In a robot's wrist a toothed belt drives a flat strain-wave gearbox. A shaft must join pulley and wave generator, and keep the belt's pull off the generator.

Heights from the gearbox's output face:
- 0 to 5 and 28 to 33 mm: ball bearings 10 × 19 × 5, with inner rings 13 mm across at the shoulder.
- 15 to 27 mm: the generator's hub, bore 10, with a keyway for a 3 mm key. A loose sleeve fills the space below it.
- 35.5 to 48 mm: the pulley, bore 10, 3 mm keyway.
- 51 mm: the inside of a cover.

Loads: 1.3 N m when the motor's brake grips, 150 N of belt pull at mid-pulley, 5,000 rpm.

Both bearings, hub and pulley have a 10 mm bore, so the shaft is one nominal diameter with a single collar. It is turned from C45 and plunge ground: to 10.01 mm from 28 to 33 mm, which gives the upper inner ring 0.01 mm of interference, and to 9.99 mm elsewhere. At 10.01 mm throughout it would be 0.01 mm too thick for hub and pulley, which must slide on over their keys: pressing the pulley home would load the lower bearing's balls.

The hub goes on from below, over the lower bearing's seat, so that seat is 9.99 mm too. The belt loads this bearing with 150 × 11.25 ÷ 28 = 60 N, under which a loose inner ring would creep round the shaft. It is therefore bonded with retaining compound, spread thinly on the degreased seat and kept out of the balls.

The collar fills the 1 mm between hub and upper bearing and locates both. At 13 mm across it touches only the inner ring.

The pulley's middle overhangs the upper bearing's by 11.25 mm: 150 × 11.25 = 1,690 N mm, or 17 MPa in a 10 mm section. Two 3 × 8 mm keyways, 1.8 mm deep, are milled in line. Brake torque puts 1,300 ÷ 5 = 260 N on a key, about 43 MPa on its 5 × 1.2 mm flank. The shaft ends flush with the pulley at 48 mm.

The part in FreeCAD (millimetres):

```python
"""Input shaft."""

import FreeCAD as App
import Part
from FreeCAD import Vector

PRESS = 0.02


def turned(profile):
    """Revolves a profile about z."""
    points = [Vector(r, 0, z) for r, z in profile]
    section = Part.Face(Part.makePolygon(points + points[:1]))
    return section.revolve(Vector(0, 0, 0), Vector(0, 0, 1), 360)


def slot(level, start, end, width, rise):
    """The cut of an end mill between two heights of a +X side, which is its floor."""
    r = width / 2
    a, b = Vector(level, -r, start), Vector(level, -r, end)
    c, d = Vector(level, r, end), Vector(level, r, start)
    outline = Part.Wire([
        Part.LineSegment(a, b).toShape(),
        Part.Arc(b, Vector(level, 0, end + r), c).toShape(),
        Part.LineSegment(c, d).toShape(),
        Part.Arc(d, Vector(level, 0, start - r), a).toShape(),
    ])
    return Part.Face(outline).extrude(Vector(rise, 0, 0))


J5_REDUCER_LENGTH = 30  # strain wave, flat, size 20, open at the back
J5_OUTPUT_Z = 32
J5_MOTOR_Z = 54
INPUT_BEARING = (10, 19, 5)
CAP_PILOT = (44, 2)
INPUT_KEY = (3, 8)
J5_HUB_Z = 15
PULLEY_HUB, PULLEY_FLANGE, PULLEY_FACE, PULLEY_START = 6.5, 1, 10.5, 7  # the hub begins 7 before the motor's flange
KEY_PROUD = 0.4
INPUT_PULLEY_Z = J5_MOTOR_Z + PULLEY_START + PULLEY_HUB - J5_OUTPUT_Z  # from the reducer's output face, like the shaft's other heights
INPUT_PLAY = 0.01  # off the diameter, so that hub, pulley and lower bearing slide on
INPUT_END, INPUT_SHAFT_R = INPUT_PULLEY_Z + PULLEY_FACE + 2 * PULLEY_FLANGE, (INPUT_BEARING[0] - INPUT_PLAY) / 2
INPUT_COLLAR_D, INPUT_COLLAR = 13, (J5_REDUCER_LENGTH - 3, J5_REDUCER_LENGTH - CAP_PILOT[1])  # between the wave generator and the upper bearing
INPUT_SEAT_R, INPUT_SEAT_END = (INPUT_BEARING[0] + PRESS / 2) / 2, INPUT_COLLAR[1] + INPUT_BEARING[2]  # the upper bearing is pressed on, the lower one bonded
INPUT_PROFILE = [
    (0, 0),
    (INPUT_SHAFT_R - 0.5, 0),
    (INPUT_SHAFT_R, 0.5),
    (INPUT_SHAFT_R, INPUT_COLLAR[0]),
    (INPUT_COLLAR_D / 2, INPUT_COLLAR[0]),
    (INPUT_COLLAR_D / 2, INPUT_COLLAR[1]),
    (INPUT_SEAT_R, INPUT_COLLAR[1]),
    (INPUT_SEAT_R, INPUT_SEAT_END),
    (INPUT_SHAFT_R, INPUT_SEAT_END),
    (INPUT_SHAFT_R, INPUT_END - 0.5),
    (INPUT_SHAFT_R - 0.5, INPUT_END),
    (0, INPUT_END),
]
INPUT_KEYS_Z = (J5_HUB_Z + INPUT_COLLAR[0]) / 2, (INPUT_PULLEY_Z + INPUT_END) / 2
INPUT_KEYWAYS = [
    slot(
        INPUT_BEARING[0] / 2 - (1 - KEY_PROUD) * INPUT_KEY[0],
        z - (INPUT_KEY[1] - INPUT_KEY[0]) / 2,
        z + (INPUT_KEY[1] - INPUT_KEY[0]) / 2,
        INPUT_KEY[0],
        INPUT_KEY[0],
    )
    for z in INPUT_KEYS_Z
]


def make_input_shaft():  # of J5
    shaft = turned(INPUT_PROFILE)
    for keyway in INPUT_KEYWAYS:
        shaft = shaft.cut(keyway)
    return shaft


result = make_input_shaft()
Part.show(result)
```
